Glass must not touch metal in the aluminium frame of a wardrobe door. This piece protects the pane's top edge, and an identical one the bottom edge.

- The pane is 4 mm thick and 414 mm wide, and weighs 8.7 kg. It stands on the lower piece.
- The frame's slot is 6 mm wide and 6.8 mm deep, from its floor to the edge of the visible rim. At the top of the door, the piece sits 2 mm off the slot's floor.
- Similar pieces on the upright edges meet it at the corners, cut at 45°. The slot floors there are 417.6 mm apart.
- It goes onto the pane first; the frame is then pushed over both.
- The pane may not rattle, and the gasket should stay behind the rim.
- Two doors per wardrobe make 6,000 a year.

Pushing the frame on over the gasket asks for a shape that cannot be dragged off, so I choose a U that wraps the pane's edge. It is extruded in soft TPE with 0.8 mm walls, and its rounded heels lead it into the slot.

Each wall carries a bead of 0.4 mm radius near the mouth. Wall and bead together are 1.2 mm, in the 1 mm left beside the glass, so they are squeezed by a sixth and stop the rattle. The flat walls alone would be loose.

The pane's 85 N spreads over 414 x 4 mm, only 0.05 MPa. The length is 415.6 mm, the pane plus a wall at each end, mitred at 45°.

The U is 5 mm deep. At the bottom it is hidden; at the top it shows 0.2 mm past the rim, which I accept so that one section serves all edges.

The model, in FreeCAD:

```python
"""Short gasket."""

import FreeCAD as App
import Part
from FreeCAD import Vector

WIDTH = 850
DOOR_GAP = 5
DOOR_W = WIDTH / 2 - DOOR_GAP
SLOT_FLOOR = 1.2
GLASS_T = 4
GASKET_T = 1
SLOT_W = GLASS_T + 2 * GASKET_T
GASKET_D, GASKET_WALL, BEAD_R = 5, 0.8, 0.4  # the slot squeezes wall and bead by a sixth
GLASS_ROOM = 1  # behind the gasket at each side; the pane stands on the lowest, and has twice that above
GASKET_W = DOOR_W - 2 * (SLOT_FLOOR + GLASS_ROOM)
BOTH = (-1, 1)


def gasket_bar(length):
    """A U round the pane's edge, with a bead against each face. Its round heels lead it into the slot."""
    inner_w = SLOT_W - 2 * GASKET_WALL
    outer = Part.makeBox(GASKET_D, SLOT_W, length, Vector(0, -SLOT_W / 2, -length / 2))
    heels = [
        e for e in outer.Edges
        if abs(e.CenterOfMass.x) < 1e-6 and abs(e.CenterOfMass.z) < 1e-6
    ]
    outer = outer.makeFillet(GASKET_WALL, heels)
    inner = Part.makeBox(GASKET_D, inner_w, length + 2, Vector(GASKET_WALL, -inner_w / 2, -length / 2 - 1))
    beads = [
        Part.makeCylinder(BEAD_R, length, Vector(GASKET_D - 1, s * inner_w / 2, -length / 2))
        for s in BOTH
    ]
    return outer.cut(inner).multiFuse(beads).removeSplitter()


length = GASKET_W

# mitred at both ends, longest at the heel
mitre = Part.Face(Part.makePolygon([
    Vector(0, -SLOT_W, -length / 2),
    Vector(GASKET_D, -SLOT_W, GASKET_D - length / 2),
    Vector(GASKET_D, -SLOT_W, length / 2 - GASKET_D),
    Vector(0, -SLOT_W, length / 2),
    Vector(0, -SLOT_W, -length / 2),
])).extrude(Vector(0, 2 * SLOT_W, 0))

bar = gasket_bar(length).common(mitre).removeSplitter()

result = bar
Part.show(result)
```
